At the top of a moving arm tube, 35 mm deep from front to back, a hose conduit has to end 15 mm ahead of the tube's front face, so that its hoses can turn down along that face. The conduit's fitting has an M20 × 1.5 stud, 24 mm across flats, and a locknut 26 mm across flats; its axis is square to the tube's side and 18 mm below the tube's top. Two M5 screws already in that side, 7 mm below the top and 9.5 and 25.5 mm behind the front face, can hold this part too. The arm travels 700 mm at 1 m/s in oily air, the conduit tugs with up to 50 N, and 200 are wanted a year.

Everything lies in one plane, the side of the tube, so a flat laser-cut plate is enough and nothing needs bending. It measures 63 × 31 mm, with a 20.4 mm hole for the fitting and two 5.5 mm holes for the existing screws, so the tube needs no extra threads.

At 2 mm, steel DC01 bears the tug. Pulled away from the tube, the plate bends at the nearer screw: 50 N × 24.5 mm on the 25.5 mm left beside the hole gives about 72 MPa.

The locknut sits beside the tube's front wall. With a flat toward the tube it clears by 2 mm, so it is held still while the fitting is turned. The front corners have radii of 10 and 12 mm, so that nothing sharp travels with the arm. Paint protects the steel from the oily air.

The part in OpenSCAD (millimetres):

```openscad
// Conduit plate. Holds the conduit's gland ahead of the tube; the origin lies on the gland's axis.

$fn = 96;

function pair(u) = [-u / 2, u / 2];

CLEAR_5 = 5.5;
CARRIAGE_H = 24;
FRAME_X = [-237, 190];
TAB_T = 2;
CONDUIT_THREAD = [20, 1.5];
COLLAR_L = 40;
SWING_PLATE_T = 15;
SWING_PLATE_X = FRAME_X[0] - 1 - COLLAR_L;  // its rear face
PROFILE_T = 20;
PROFILE_X = SWING_PLATE_X - SWING_PLATE_T - PROFILE_T;  // its front face
TUBE_T = 35;
TUBE_Z = [350, 1190];
ARM_X = PROFILE_X - CARRIAGE_H - TUBE_T / 2;
TUBE_FRONT = ARM_X - TUBE_T / 2;
ARM_HEAD_H = 14;
ARM_HEAD_SCREWS = pair(16);
ARM_HEAD_Z = TUBE_Z[1] - ARM_HEAD_H / 2;
GLAND_X = TUBE_FRONT - 15;
GLAND_Z = 1172;

right = ARM_X + TUBE_T / 2 - 1 - GLAND_X;
top = TUBE_Z[1] - 1 - GLAND_Z;

module outline() {
    hull() {
        translate([-14 + 10, -14 + 10]) circle(r = 10);
        translate([right - 3, -14 + 3]) circle(r = 3);
        translate([right - 3, top - 3]) circle(r = 3);
        translate([-14 + 12, top - 12]) circle(r = 12);
    }
}

module plate() {
    translate([0, TAB_T, 0])
        rotate([90, 0, 0])
            linear_extrude(height = TAB_T)
                difference() {
                    outline();
                    circle(d = CONDUIT_THREAD[0] + 0.4);
                    for (x = ARM_HEAD_SCREWS)
                        translate([ARM_X + x - GLAND_X, ARM_HEAD_Z - GLAND_Z])
                            circle(d = CLEAR_5);
                }
}

plate();
```
